A slope mower carries a lamp at each front corner, and it pushes through brush. Design the housing that holds one lamp up and shields its back.

Measure from the deck's top and front edge, on the lamp's centre line.

- It is welded to the deck, whose side edge is 75 mm outboard.
- The lamp's flat bracket, 120 mm wide and up to 99 mm high, lies on the front face. It is held by two M5 bolts at 10 mm either side, 89 mm up.
- Two screw heads of 8 mm stand out behind the bracket at 35 mm either side, 41 mm up. The lamp's 4 mm lead comes through between them.
- A wheel motor 102 mm across lies crosswise behind, its axis 114 mm back and 33.5 mm up.
- At the right-hand lamp, that motor's gear case is bolted on from outside, flat against the plane of the deck's side edge. It starts 28 mm back and reaches 46 mm up.
- Hands must reach the bolts' nuts.
- 600 a year.

Folding front, cheeks and top from one blank gives a stiff box without tooling. I use 2 mm DC01, which takes a 2 mm inside radius well, and weld the corners where the top meets the cheeks.

The front is 146 mm wide and 103 mm high, so the whole bracket lies on flat steel. The top rises to the rear at 22 degrees and ends 45 mm back.

Each cheek stands on a 62 mm foot, for a long weld against brush, and leans forward to 45 mm at the top. That keeps it 5 mm from the motor. Straight up at 62 mm, it would come within 1 mm.

The outer cheek stands 2 mm inside the deck's edge, which clears the gear case on the right. A housing 150 mm wide would reach the edge and leave no clearance there: a cheek or weld bead that stands proud would keep the motor off its seat. For the same reason I weld the outer cheek's foot from inside only.

The back is open, so fingers reach the nuts and the lead. Two 5.5 mm holes take the bolts. Three 12 mm holes in a row clear both screw heads and pass the lead, so the bracket can lie flat.

The model, in build123d:

```python
"""Lamp housing. Front face at x = 0 with two cheeks and a sloping top folded back from it; open behind."""

from math import radians, tan
from build123d import *

CLEAR = {3: 3.4, 4: 4.5, 5: 5.5, 6: 6.6, 8: 9, 10: 11}  # clearance holes by thread
HEAVY_T, HEAVY_R = 2, 2  # gauge and inside bend radius
HOUSING_W, HOUSING_H, HOUSING_TOP, HOUSING_FOOT, HOUSING_SLOPE = 146, 103, 45, 62, 22  # the width keeps the outer cheek 2 mm off the gear case; weld its foot from inside only
LAMP_Z = 41
LAMP_BOLT_Y, LAMP_BOLT_Z, LAMP_SCREW_Y, LAMP_LEAD_D = 10, 89, 35, 12


def folded(points, t, r, plane):
    """Section of sheet t thick along a centre line, with bends of inside radius r."""
    with BuildSketch(plane) as section:
        with BuildLine():
            FilletPolyline(*points, radius=r + t / 2)
        trace(line_width=t)
    return section.sketch


def outline(points, plane=Plane.XY, r=0):
    """A closed outline, with its corners rounded by r."""
    with BuildSketch(plane) as shape:
        with BuildLine():
            Polyline(*points, close=True)
        make_face()
        if r:
            fillet(shape.vertices(), r)
    return shape.sketch


t, half, bend, slope = HEAVY_T, HOUSING_W / 2, HEAVY_T + HEAVY_R, tan(radians(HOUSING_SLOPE))
corner = HOUSING_H - t / 2 * tan(radians(45 - HOUSING_SLOPE / 2))
shoulder = HOUSING_H - bend - 2
with BuildPart() as housing:
    extrude(folded([(bend + 1, t / 2 - half), (t / 2, t / 2 - half), (t / 2, half - t / 2), (bend + 1, half - t / 2)], t, HEAVY_R, Plane.XY), amount=shoulder, dir=(0, 0, 1))
    cheek = [(bend, 0), (HOUSING_FOOT, 0), (HOUSING_TOP, HOUSING_H + HOUSING_TOP * slope), (bend, HOUSING_H + bend * slope)]
    for y in (-half, half - t):
        extrude(outline(cheek, Plane.XZ.offset(-y)), amount=t, dir=(0, 1, 0))
    top = [(t / 2, shoulder - 5), (t / 2, corner), (HOUSING_TOP, corner + (HOUSING_TOP - t / 2) * slope)]
    extrude(folded(top, t, HEAVY_R, Plane.XZ), amount=half - bend, both=True)
    roof = Plane((0, 0, HOUSING_H), x_dir=(1, 0, slope), z_dir=(-slope, 0, 1))
    with Locations(roof * Pos(bend + 1, 0)):  # widens to the cheeks, where the corners are welded
        Box(HOUSING_TOP - bend + 1, HOUSING_W - 2 * t - 1, t, align=(Align.MIN, Align.CENTER, Align.MAX))
    with BuildSketch(Plane.YZ):
        with Locations((-LAMP_BOLT_Y, LAMP_BOLT_Z), (LAMP_BOLT_Y, LAMP_BOLT_Z)):
            Circle(CLEAR[5] / 2)
        with Locations((-LAMP_SCREW_Y, LAMP_Z), (0, LAMP_Z), (LAMP_SCREW_Y, LAMP_Z)):
            Circle(LAMP_LEAD_D / 2)  # for the lamp's lead and screw heads
    extrude(amount=t, mode=Mode.SUBTRACT)

result = housing.part
```
